Under the lid of a pool robot, this piece leads the pump's water to the outlet and carries the lid's latch. Origin: pump axis, y to the rear, z up from the plane where a foam seal is stuck on below; mm.
- Water, 13 m³/h, rises from a 68 mm mouth at the origin and leaves by the lid's outlet, 88 wide, y 141 to 161, z 26.5.
- The lid's inside lies at z 23.5 in the middle, higher toward the outlet and lower toward the sides. Its 2.9 screws come at (±66, 7) and (±68, 125).
- Latch: 4 mm trunnions, x ±43 to ±46.6, y -31, z 18, dropped in from above and held down by the lid. Its tails, at x ±41, y -16.5, z 16, must stop at 15° of lift. Two 6 mm coil springs push up at (±41, -22.5).
- Two foam floats, 36 × 100 × 10, lie at (±71, 66).
- The foam seal is one sheet, 82 wide round the pump's mouth, and x ±101.5, y 39.5 to 152.5 round the filter basket, which this piece shuts from above. Its window over the basket is x ±85.5, y 55.5 to 136.5, with the corners cut off.
- No air or water may stay trapped.
- 20,000 a year.

The foam seal needs a flat face and the water needs walls, so I make a flat 2.2 mm floor with everything standing up from it. It then leaves a simple two-part mould. ASA suits a part that the owner opens to the sun.

The duct's wall wraps round the front of the pump's mouth and widens to 89 mm inside. With 21 mm of height that gives about 1,900 mm², so 13 m³/h flows at 1.9 m/s. The walls end just under the lid's inside.

The latch lies in two open seats, so it drops in and needs no pins. Pegs centre its springs, and two small posts stop its tails at 15°. The seats stand on a narrow tongue, which two upright ribs stiffen. Low fences, 5 mm high, locate the floats. Two 3 mm holes let the basket's air rise into the rooms beside the duct, which it leaves over their walls, and drain these rooms.

CAD program (CadQuery, mm):

```python
"""Lid liner. The origin isn't the brief's: here the pump's axis stands at y = 109, and the seal's plane lies at z = 211."""

import math
import cadquery as cq

SIDES = (1, -1)  # left, right
DRAFT = 1.0
SMALL_CLEAR = 3.3
VENT_D = 3
RAKE = math.tan(math.radians(5.5))
RIM = 208
SKIN = [(0, -22), (50, -19), (95, -8), (122, 13), (133, 50), (134, 110), (128, 180), (117, 235), (100, 262), (55, 275), (0, 278)]
TOP_WALL = 2.5
PLATEAU_Z = 237
PLATEAU = [(0, 80), (26, 80), (46, 83), (57, 97), (58, 126), (55, 162), (51, 202), (48, 236), (42, 255), (22, 261), (0, 262)]
HUMP = [(140, -1), (175, 1), (205, 4.5), (232, 12), (248, 18), (280, 23)]  # (y, height over the plateau)
HUMP_SECTION = [(70, -0.45), (58, 0), (51, 0.45), (44, 0.92), (34, 1), (0, 1.02)]  # (x, share of that height)
HUMP_BACK = [(248, 255.5), (276, 236.5)]  # (y, z) of the outlet's face
OUTLET_W = 88
OUTLET_REAR = 270
HINGE = (284, 237.5)
LATCH_PIVOT = (78, 229)
LATCH_LIFT = 15
ARM_X = 41
SPRING_Y = 86.5
SPRING_D = 6
SPRING_WIRE = 0.6
TAIL_Y = 92.5
LINER_Z, LINER_T, DUCT_X = 211, 2.2, 47
LINER_PLAN = [(46.6, 77, 2), (46.6, 105, 3), (102, 105, 6), (102, 262, 17), (DUCT_X, 262, 2), (DUCT_X, OUTLET_REAR, 3)]
GASKET_R = 41
LINER_SCREWS, LINER_VENT = [(66, 116), (68, 234)], (56, 241)
TRIM_AT = (71, 175)
TRIM_W = 36
TRIM_L = 100
PUMP_Y = 109
DUCT_BORE = 68


def tan(degrees):
    return math.tan(math.radians(degrees))


def polar(radius, degrees, about=(0, 0)):
    return (about[0] + radius * math.cos(math.radians(degrees)), about[1] + radius * math.sin(math.radians(degrees)))


def bearing_of(point, about):
    return math.degrees(math.atan2(point[1] - about[1], point[0] - about[0]))


def both_sides(half):
    """An outline that is symmetric about x = 0, from its left half."""
    return half + [(-x, *rest) for x, *rest in reversed(half) if x]


def oblong(width, length, radius=0, at=(0, 0)):
    return [(at[0] + i * width / 2, at[1] + j * length / 2, radius) for i, j in ((1, -1), (1, 1), (-1, 1), (-1, -1))]


def outline(corners, z, inset=0):
    """A wire at height z through corners (x, y, radius), moved in all round by inset."""
    points = [cq.Vector(c[0], c[1], z) for c in corners]
    hand = math.copysign(1, sum(a.cross(b).z for a, b in zip(points, points[1:] + points[:1])))
    edges, ends = [], []
    for k, (_, _, radius) in enumerate(corners):
        come = (points[k] - points[k - 1]).normalized()
        go = (points[(k + 1) % len(points)] - points[k]).normalized()
        turn = math.atan2(come.cross(go).z, come.dot(go))
        left = cq.Vector(0, 0, 1).cross(come + go).normalized()
        tip = points[k] + left * (hand * inset / math.cos(turn / 2))
        if radius:
            radius -= inset * math.copysign(1, hand * turn)
            run, sag = radius * math.tan(abs(turn) / 2), radius * (1 / math.cos(turn / 2) - 1)
            ends.append((tip - come * run, tip + left * math.copysign(sag, turn), tip + go * run))
        else:
            ends.append((tip,))
    for this, following in zip(ends, ends[1:] + ends[:1]):
        if len(this) > 1:
            edges.append(cq.Edge.makeThreePointArc(*this))
        edges.append(cq.Edge.makeLine(this[-1], following[0]))
    return cq.Wire.assembleEdges(edges)


def prism(corners, start, end, draft=DRAFT, inset=0):
    """The outline at z = start, drawn to z = end, and narrowing that way by the draft."""
    far_inset = inset + (end - start) * tan(draft)
    return cq.Workplane(obj=cq.Solid.makeLoft([outline(corners, start, inset), outline(corners, end, far_inset)], True))


def side_view(points, start=-250, end=250):
    """An outline (y, z), drawn along x."""
    return cq.Workplane("YZ", origin=(start, 0, 0)).polyline(points).close().extrude(end - start)


def boss(diameter, start, end, at=(0, 0), draft=0.6):
    """A round boss, of that diameter at z = start, narrowing toward z = end."""
    return cq.Workplane("XY", origin=(*at, start)).circle(diameter / 2).extrude(end - start, taper=draft)


def holes(diameter, start, end, points):
    return cq.Workplane("XY", origin=(0, 0, start)).pushPoints(points).circle(diameter / 2).extrude(end - start)


def raked(height, y):
    return height + RAKE * y


def under_rake(height):
    """All that lies under a plane that has that height at y = 0, and rises by 5.5 degrees to the rear."""
    return side_view([(-200, -50), (450, -50), (450, raked(height, 450)), (-200, raked(height, -200))])


def smooth(half, inset=0):
    """The points of a whole smooth outline, moved in by inset."""
    points = [cq.Vector(x, y, 0) for x, y in both_sides(half)]
    return [p + cq.Vector(0, 0, 1).cross(points[(k + 1) % len(points)] - points[k - 1]).normalized() * inset for k, p in enumerate(points)]


def hoop(points):
    """A smooth closed line that starts and ends on the middle plane."""
    way = cq.Vector((points[1].x - points[-1].x) / 2, 0, 0)
    halves = (points[: len(points) // 2 + 1], points[len(points) // 2 :] + points[:1])
    back = cq.Vector((halves[1][1].x - halves[0][-2].x) / 2, 0, 0)
    return cq.Wire.assembleEdges(
        [
            cq.Edge.makeSpline(half, tangents=ends, parameters=list(range(len(half))), scale=False)
            for half, ends in zip(halves, ([way, back], [back, way]))
        ]
    )


def on_rake(points, height):
    return [cq.Vector(p.x, p.y, raked(height, p.y)) for p in points]


def mirrored(points):
    return [(s * x, y) for x, y in points for s in SIDES]


def crown(drop):
    edge = on_rake(smooth(SKIN, -5), RIM - 0.8)
    plateau = [cq.Vector(p.x, p.y, PLATEAU_Z) for p in smooth(PLATEAU)]
    middle = [(a + b) * 0.5 + cq.Vector(0, 0, 0.07 * (b.z - a.z)) for a, b in zip(edge, plateau)]
    return cq.Workplane(obj=cq.Solid.makeLoft([hoop(edge), hoop(middle), hoop(plateau)])).translate((0, 0, -drop))


def hump(drop):
    sections = []
    for y, height in HUMP:
        points = [
            cq.Vector(x, y, PLATEAU_Z - drop + share * height - 0.055 * max(x - 44, 0) ** 1.5 * (1 - height / 24))
            for x, share in HUMP_SECTION
        ]
        points += [cq.Vector(-p.x, p.y, p.z) for p in points[-2::-1]]
        arch = cq.Edge.makeSpline(points, parameters=list(range(len(points))))
        a, b = points[0], points[-1]
        base = [b, cq.Vector(b.x, y, 215), cq.Vector(a.x, y, 215), a]
        sections.append(cq.Wire.assembleEdges([arch] + [cq.Edge.makeLine(p, q) for p, q in zip(base, base[1:])]))
    (y0, z0), (y1, z1) = HUMP_BACK
    back = side_view([(2 * y0 - y1, 2 * z0 - z1 - 1.2 * drop), (2 * y1 - y0, 2 * z1 - z0 - 1.2 * drop), (2 * y1 - y0, 2 * z0 - z1)])
    return cq.Workplane(obj=cq.Solid.makeLoft(sections)).cut(back)


def inside_top(drop):
    """All that lies further under the lid's outside than drop."""
    return crown(drop).union(under_rake(RIM - drop - 0.3)).union(hump(drop))


def about(point, pivot, degrees):
    """A point (y, z) turned about a pivot, as the latch and lid turn when they open."""
    return polar(math.dist(point, pivot), bearing_of(point, pivot) - degrees, pivot)


def duct_plan(inset, start, end, draft):
    """The water's way inside the lid, from the pump's mouth to the outlet."""
    mouth, rear = DUCT_BORE / 2 + LINER_T, LINER_PLAN[-1][1]
    corners = [(mouth, PUMP_Y - mouth, mouth - 0.5), (mouth, PUMP_Y + 1, 2), (DUCT_X - 0.3, PUMP_Y + 11, 12), (DUCT_X - 0.3, rear - 0.3, 3)]
    return prism(both_sides(corners), start, end, draft, inset)


def make_liner():
    floor, (y, z) = LINER_Z + LINER_T, LATCH_PIVOT
    room = both_sides([LINER_PLAN[2], LINER_PLAN[3]])
    liner = (
        prism(both_sides(LINER_PLAN), LINER_Z, floor)
        .union(boss(2 * GASKET_R, LINER_Z, floor, (0, PUMP_Y), DRAFT))
        .union(prism(room, LINER_Z, 245, 0.6, 0.3))
        .cut(prism(room, floor, 246, -0.6, 0.3 + LINER_T))
        .union(duct_plan(0, LINER_Z, 255, 0.6))
        .cut(duct_plan(LINER_T, floor, 256, -0.6))
    )
    for s in SIDES:  # these stiffen the tongue that carries the latch
        liner = liner.union(prism(oblong(1.7, 23, at=(s * (ARM_X + 4.6), LINER_PLAN[1][1] - 10.6)), LINER_Z, 240, 0.6))
    liner = (
        liner.intersect(inside_top(TOP_WALL + 0.3))
        .cut(holes(DUCT_BORE - 1, LINER_Z - 1, floor + 1, [(0, PUMP_Y)]))
        .cut(prism(oblong(OUTLET_W - 2, 10, at=(0, OUTLET_REAR)), HINGE[1] - 0.3, 250, -3))
    )
    stop = about((TAIL_Y, z - 2), LATCH_PIVOT, LATCH_LIFT)
    for s in SIDES:
        groove = side_view([(y - 2.1, z - 2.1), (y + 2.1, z - 2.1), (y + 2.3, z + 3), (y - 2.3, z + 3)], s * (ARM_X + 1), s * (ARM_X + 8))
        fence = oblong(TRIM_W + 0.4, TRIM_L + 0.4, 4, (s * TRIM_AT[0], TRIM_AT[1]))
        liner = (
            liner.union(prism(oblong(3.1, 9.6, at=(s * (ARM_X + 3.85), y + 0.6)), LINER_Z, z + 1.5, 0.6))
            .cut(groove.edges("|X").edges("<Z").fillet(2))
            .union(boss(SPRING_D - 2 * SPRING_WIRE - 0.6, floor, floor + 4, (s * ARM_X, SPRING_Y), 6))
            .union(prism(oblong(5, 2.4, at=(s * ARM_X, stop[0] + 0.4)), floor, stop[1], 0.6))
            .union(prism(fence, floor, floor + 5, DRAFT, -1.5).cut(prism(fence, floor, floor + 6, -DRAFT)))
        )
    return (
        liner.cut(holes(SMALL_CLEAR, LINER_Z - 1, floor + 1, mirrored(LINER_SCREWS)))
        .cut(holes(VENT_D, LINER_Z - 1, floor + 1, mirrored([LINER_VENT])))  # these vent the basket and drain the float rooms
    )


result = make_liner()
```
